Between the paint and the pilot air of a spray gun, two lip seals run on a 3 mm needle, and any leak past either must be led outside. This part keeps the seals apart and gives the leak its way out. The seals sit back to back in a 7 mm bore, with 2.6 mm between them. A 2 mm weep hole enters the bore from one side, midway along that gap. Paint stands at 3 bar and air at 6 bar, so a seal presses on the part with up to 19 N. The needle moves 3 mm at every trigger and must not be touched. Solvent paint may reach it; 20 are needed a year.

A leak creeps along the needle, but the weep hole is at the outside of the bore. The ring therefore needs a path through it that works however it is turned. A groove 1.4 mm wide runs round the outside, and two 1 mm holes join it to the 3.2 mm bore, which clears the needle by 0.1 mm all round.

At 2.6 mm long the ring fills the gap and supports the backs of both seals. Its end flanges are 0.6 mm thick, ample for 19 N. With 6.95 mm outside it slides into the 7 mm bore. The groove goes down to 5.8 mm, leaving 1.3 mm of wall under it. Brass stands up to solvent and cuts cleanly at this size: the ring is turned, grooved, drilled and parted from the bar, then faced and cross-drilled.

CAD program (CadQuery, mm):

```python
"""Lantern ring."""

import cadquery as cq

PACKING_SEAT = 43
PACKING_D = 7
PACKING_L = 2.4
LANTERN_L = 2.6
LANTERN_FRONT, LANTERN_MIDDLE, LANTERN_BACK = (PACKING_SEAT + PACKING_L + share * LANTERN_L for share in (0, 0.5, 1))
GLAND_BORE = 3.2
LANTERN_D = PACKING_D - 0.05
GROOVE_D = 5.8
GROOVE_WIDTH = 1.4
PORT_D = 1

ring = (
    cq.Workplane("XY", origin=(0, 0, LANTERN_FRONT))
    .circle(LANTERN_D / 2)
    .circle(GLAND_BORE / 2)
    .extrude(LANTERN_L)
)

groove = (
    cq.Workplane("XY", origin=(0, 0, LANTERN_MIDDLE - GROOVE_WIDTH / 2))
    .circle(PACKING_D)
    .circle(GROOVE_D / 2)
    .extrude(GROOVE_WIDTH)
)

# two opposite ports, drilled straight across
ports = (
    cq.Workplane("YZ", origin=(0, 0, LANTERN_MIDDLE))
    .circle(PORT_D / 2)
    .extrude(PACKING_D, both=True)
)

result = ring.cut(groove).cut(ports)
```
